On a toy solar car, the panel slides sideways into the frame, and this piece, carried on the panel's back, must then stop it both ways until a child frees it by hand. Measured inward from the outer face of the frame's wall, the wall is 2 mm thick, with a notch 16 mm wide and 5.2 mm deep below the panel. The piece also carries a socket 6 wide, 4.8 high and 10 long, its mouth flush with that outer face, whose two 1 mm leads run to solder pads 29 mm in. It must resist a child's pull on the plug and temperatures of 60 °C; 300 are needed a year.

Two sprung arms beside a socket pocket do both jobs. Each has a 0.8 mm barb that catches inside the wall and a tab that stops outside it, with 0.2 mm of play at each face. Pinching the tabs draws the barbs in.

The arms taper from 2.2 to 1.4 mm. Taken as untapered, the strain as a barb enters is 1.5 x 2.2 x 0.7 / 15.3² = 1%, which PETG bears. It also stays firm at 60 °C. Printing the piece solid and flat makes the arms bend along the layers.

The body is 4.8 mm high and its top is bonded to the panel. The arms are 4 mm high, so they stay 0.8 mm clear of the panel and the glue. At 21 mm long, the body ends short of the solder pads. A 4 mm duct lets both leads out at the back, and the inner corners are chamfered 1.2 mm to find the notch.

The part in FreeCAD (millimetres):

```python
"""Socket holder. The wall's outer face is on y = 0, and the top is bonded to the panel."""

import FreeCAD as App
import Part
from FreeCAD import Vector

WALL = 2
BARB_LAND = 0.5
SOCKET_W, SOCKET_H, SOCKET_L = 6, 4.8, 10
HOLDER_L, HOLDER_WALL, HOLDER_BACK = 21, 1.6, 2.5
HOLDER_PLAY = 0.1  # beside the socket, for the glue
HOLDER_NOSE = 1.2  # lead-in
DUCT_W, DUCT_FLOOR = 4, 1.2  # way for the panel's two leads
ARM_ROOT, ARM_TIP, ARM_H = 2.2, 1.4, 4  # tapered
ARM_GAP = 1  # to the body at an arm's root, where the gap ends in a half round
ARM_STOP, ARM_TAB = 2, 1.8  # tab outside the wall, which stops the panel and is pinched to free it
ARM_BARB, ARM_RAMP, ARM_PLAY = 0.8, 2.5, 0.2  # barb inside the wall, its lead-in, and its play to each face of the wall
HOLDER_HALF = SOCKET_W / 2 + HOLDER_PLAY + HOLDER_WALL + ARM_GAP + ARM_ROOT  # over the arms

pocket = SOCKET_W / 2 + HOLDER_PLAY
body, back, catch = pocket + HOLDER_WALL, HOLDER_L - HOLDER_BACK, WALL + ARM_PLAY
root, tip = back - ARM_GAP / 2, -ARM_PLAY - ARM_TAB
arm = [(-ARM_ROOT, root), (-ARM_TIP, tip), (ARM_STOP, tip), (ARM_STOP, -ARM_PLAY), (0, -ARM_PLAY),
       (0, catch), (ARM_BARB, catch), (ARM_BARB, catch + BARB_LAND), (0, catch + ARM_RAMP), (0, back),
       (-ARM_ROOT - ARM_GAP / 2, back)]


def prism(points, height, arc=None):
    """Extrude a profile, closed by the arc or else by a straight line."""
    points = [Vector(x, y, 0) for x, y in points]
    if arc is None:
        edges = Part.makePolygon(points + points[:1]).Edges
    else:
        edges = Part.makePolygon(points).Edges + [arc]
    return Part.Face(Part.Wire(edges)).extrude(Vector(0, 0, height))


half = [(pocket, 0), (body, 0), (body, back), (HOLDER_HALF, back),
        (HOLDER_HALF, HOLDER_L - HOLDER_NOSE), (HOLDER_HALF - HOLDER_NOSE, HOLDER_L)]
plan = half + [(-x, y) for x, y in reversed(half)] + [(-pocket, SOCKET_L), (pocket, SOCKET_L)]
holder = prism(plan, SOCKET_H)

# The half round is shared by the arm and a fillet on the body
center = Vector(body + ARM_GAP / 2, root, 0)
arm_arc = Part.makeCircle(ARM_GAP / 2, center, Vector(0, 0, 1), 0, 90)
body_arc = Part.makeCircle(ARM_GAP / 2, center, Vector(0, 0, 1), 90, 180)
sides = [
    prism([(HOLDER_HALF + x, y) for x, y in arm], ARM_H, arm_arc),
    prism([(body, root), (body, back), (body + ARM_GAP / 2, back)], ARM_H, body_arc),
]
sides += [s.mirror(Vector(0, 0, 0), Vector(1, 0, 0)) for s in sides]
holder = holder.multiFuse(sides).removeSplitter()

duct = Part.makeBox(DUCT_W, 2 * HOLDER_L, SOCKET_H, Vector(-DUCT_W / 2, -HOLDER_L, DUCT_FLOOR))
holder = holder.cut(duct).removeSplitter()

result = holder
Part.show(result)
```
